Each leg cuff of an exoskeleton closes round the limb with hinged wings; this one covers the front of the left thigh or shank, over an 8 mm pad. Its hinge is an upright 5 mm pin in a fixed centre piece, whose eyes fill the middle 14 mm of the height and everything beyond 23 mm from the middle. The wing may swing 16.5° each way, and the stop must take 15.5 Nm. At its free end a belt tongue slides up and locks: a T, 50 mm long and 7.2 deep, with a stem 3.8 mm thick and a head of 7.2. The machine's weight, up to 160 N, bears on it. A lace winder, 26 mm across and 8 deep, sits on the outside. Its two 0.8 mm laces cross the hinge 22 mm above and below the middle, 5.4 mm outside the pin. The yearly need is 100, for indoor use.

Lace tunnels, a blind T slot and a spring leaf in one curved piece would need several tools or loose parts. Sintered PA12 makes them together, and 100 a year does not justify a mould.

The wing is a band 12 mm thick and 60 high, curved at 84 mm radius over 46°. Two eyes, each 13.7 mm long, fit between those of the centre piece. Radial faces beside them meet the centre flat after 16.5°. They bear about 8.6 mm from the pin, so 15.5 Nm puts 1,800 N on it. Over two eyes and a 5 mm pin that is 13 MPa.

A round boss carries the winder in a pocket of 26.2 mm. From there one cross passage feeds two lace tunnels to the root.

The T slot opens at the lower edge with a small funnel and is closed at the top, where the weight bears. A leaf snaps under the tongue, and its end stands 2 mm out of the edge as a release tab.

CAD program (build123d, mm):

```python
"""Left front wing."""

import math
from functools import cache
from build123d import *

CUFF_H = 60
CUFF_R = 84
CUFF_T = 12
CUFF_SWING = 16.5
CUFF_PIN, CUFF_PIN_D, CUFF_ROOT, KNUCKLE_R, KNUCKLES = (0, -2), 5, 10, 7, (7, 21, 23)  # 15.5 Nm on the stop faces puts 1,800 N on the pin
FRONT_ARC = 46
DIAL_ARC = 25
TEE_DEPTH, TEE_HALF, TEE_PLAY, BARB = 7.2, 25, 0.3, 0.8
WINDER = (26, 8)
WINDER_SEAT = 11
LACE_Y = 3.4
LACE_Z = 22
LACE_WAY = 2.4
SUB = Mode.SUBTRACT
ALONG_Y = Plane.ZX  # sketch in z, x


def polar(r, angle, about=(0, 0)):
    return (about[0] + r * math.cos(math.radians(angle)), about[1] + r * math.sin(math.radians(angle)))


def outline(*corners):
    """A polygon; a third number rounds that corner."""
    points, runs = [Vector(c[0], c[1]) for c in corners], []
    for k, corner in enumerate(corners):
        p, a, b = points[k], (points[k - 1] - points[k]).normalized(), (points[(k + 1) % len(points)] - points[k]).normalized()
        r, half = corner[2] if len(corner) > 2 else 0, math.acos(max(-1, min(1, a.dot(b)))) / 2
        runs.append([p + a * (r / math.tan(half)), p + (a + b).normalized() * (r / math.sin(half) - r), p + b * (r / math.tan(half))] if r else [p])
    with BuildSketch() as sketch:
        with BuildLine():
            for before, run in zip(runs[-1:] + runs, runs):
                if (before[-1] - run[0]).length > 1e-6:
                    Line(before[-1], run[0])
                if len(run) > 1:
                    ThreePointArc(*run)
        make_face()
    return sketch.face()


def oblong(x0, x1, y0, y1, r=0):
    return outline((x0, y0, r), (x1, y0, r), (x1, y1, r), (x0, y1, r))


def disc(d, at=(0, 0)):
    with BuildSketch() as sketch:
        with Locations(at):
            Circle(d / 2)
    return sketch.face()


def sector(r0, r1, a0, a1, about=(0, 0), round_ends=False):
    with BuildSketch() as sketch:
        with BuildLine():
            for r in (r0, r1):
                ThreePointArc(*[polar(r, a, about) for a in (a0, (a0 + a1) / 2, a1)])
            for a, out in ((a0, a0 - a1), (a1, a1 - a0)):
                tip = polar((r1 - r0) / 2, a + math.copysign(90, out), polar((r0 + r1) / 2, a, about))
                ThreePointArc(polar(r0, a, about), tip, polar(r1, a, about)) if round_ends else Line(polar(r0, a, about), polar(r1, a, about))
        make_face()
    return sketch.face()


def pad(sketch, z0, z1, mode=Mode.ADD, on=Plane.XY):
    """Extrudes one sketch, or a list of them, between two levels."""
    faces = [f for s in (sketch if isinstance(sketch, list) else [sketch]) for f in s.faces()]
    extrude([f.moved(on.offset(z0).location) for f in faces], amount=z1 - z0, dir=on.z_dir, mode=mode)


def pocket(sketch, z0, z1, on=Plane.XY):
    pad(sketch, z0, z1, SUB, on)


def holes(points, d, z0, z1, on=Plane.XY):
    pocket([disc(d, p) for p in points], z0, z1, on)


def spun(*profile):
    """The solid that a profile of (radius, z) sweeps about z."""
    with BuildPart() as part:
        revolve(outline(*profile).moved(Plane.XZ.location), Axis.Z)
    return part.solid()


def lofted(faces, ruled=False):
    return Solid.make_loft([f.outer_wire() for f in faces], ruled)


def wing_band(r, inner, outer, a0, a1):
    return sector(r + inner, r + outer, 90 - a0, 90 - a1, (0, -r))


def along_wing(r, angle):
    """The frame so many degrees along a wing."""
    return Pos(0, -r) * Rot(0, 0, -angle) * Pos(0, r)


def on_wing(r, angle, out):
    return along_wing(r, angle) * Plane((0, out, 0), x_dir=(0, 0, 1), z_dir=(0, 1, 0)).location


def lace_way(r, a0, a1, z0, z1):
    pocket(wing_band(r, LACE_Y - LACE_WAY / 2, LACE_Y + LACE_WAY / 2, a0, a1), z0, z1)


def lace_ways(a0, a1):
    for z in (-LACE_Z, LACE_Z):
        lace_way(CUFF_R, a0, a1, z - 1.5, z + 1.5)


def winder_seat(at, size=WINDER):
    """A round boss with the winder's pocket."""
    add(spun((0, -15), (17, -15), (24, -11), (23.5, -1), (22.5, 0), (0, 0)).moved(at))
    holes([(0, 0)], size[0] + 0.2, -size[1], 0, Plane(at))


def tee(grow, root, back=0):
    """The buckle's T, from its root to its head; it is drawn pulled against the lips."""
    return outline(*[(x, way * y) for way in (1, -1) for x, y in ((root, 1.9 + grow), (-3.6 + 0.05 * (grow > 0), 1.9 + grow), (-3.6 + 0.05 * (grow > 0), 3.6 + grow), (-TEE_DEPTH - back, 3.6 + grow))[::way]])


def tongue_socket(at, edge):
    """The tongue's T slides up a funnel to the slot's closed end, on which the suit's weight bears. A leaf snaps under it; its tab at the wing's lower edge frees it."""
    on, back, end = Plane(at), -TEE_DEPTH - 0.5, TEE_HALF + TEE_PLAY
    pocket(tee(TEE_PLAY, 1, 0.5), -edge, end, on)
    add(lofted([tee(TEE_PLAY + k, 1, 0.5).moved(at * Pos(0, 0, z)) for k, z in ((0.8, -edge), (0, 3 - edge))], ruled=True), mode=SUB)
    pocket(oblong(back - 4.6, back + 0.1, -3.7, 2.7), -edge, -8, on)
    leaf = outline((-7, back - 2.2), (-7, back), (-end, back), (-end, BARB - TEE_DEPTH), (-end - 0.6, BARB - TEE_DEPTH), (-end - 4, back), (-edge - 2, back, 0.8), (-edge - 2, back - 2.2, 0.8))
    pad(leaf, -3, 2, on=Plane(at * ALONG_Y.location))


def stop_corner(way, side):
    """The end of a stop face, in the hinge's frame: way is 1 on a wing and -1 on the centre, side is 1 outside. The faces point at the pin, and meet flat."""
    return polar(CUFF_ROOT, side * (90 - way * CUFF_SWING / 2), CUFF_PIN)


def knuckles(own, on=Plane.XY):
    """A hinge's eyes between these levels, and room for the other piece's."""
    holes([CUFF_PIN], 2 * KNUCKLE_R + 0.6, -CUFF_H / 2, CUFF_H / 2, on)
    for z0, z1, way in own:
        pad([disc(2 * KNUCKLE_R, CUFF_PIN), sector(KNUCKLE_R - 1, KNUCKLE_R + 1, *[90 * (1 - way) + side * (90 - CUFF_SWING / 2) for side in (-1, 1)], CUFF_PIN)], z0, z1, on=on)


def cuff_wing(arc):
    half, (middle, end, _), rim = CUFF_T / 2, KNUCKLES, CUFF_PIN[1] + CUFF_ROOT
    with BuildPart() as part:
        pad(wing_band(CUFF_R, -half, half, 3, arc), -CUFF_H / 2, CUFF_H / 2)
        fillet([e for e in part.edges() if e.geom_type == GeomType.CIRCLE], 3)
        pad(outline(CUFF_PIN, stop_corner(1, 1), (8, rim - 0.5, 1.5), (10.5, 3), (16.5, -6), (6, CUFF_PIN[1] - CUFF_ROOT, 4), stop_corner(1, -1)), -CUFF_H / 2, CUFF_H / 2)  # the raised rim at its root
        knuckles([(-end, -middle - 0.3, 1), (middle + 0.3, end, 1)])
        holes([CUFF_PIN], CUFF_PIN_D + 0.2, -end, end)
    return part.part


@cache
def make_left_front_wing():
    with BuildPart() as part:
        add(cuff_wing(FRONT_ARC))
        winder_seat(on_wing(CUFF_R, DIAL_ARC, WINDER_SEAT))
        tongue_socket(along_wing(CUFF_R, FRONT_ARC), CUFF_H / 2)
        lace_ways(0, DIAL_ARC - 3)
        lace_way(CUFF_R, DIAL_ARC - 4, DIAL_ARC + 1, -LACE_Z - 1.5, LACE_Z + 1.5)
    return part.part


result = make_left_front_wing()
```
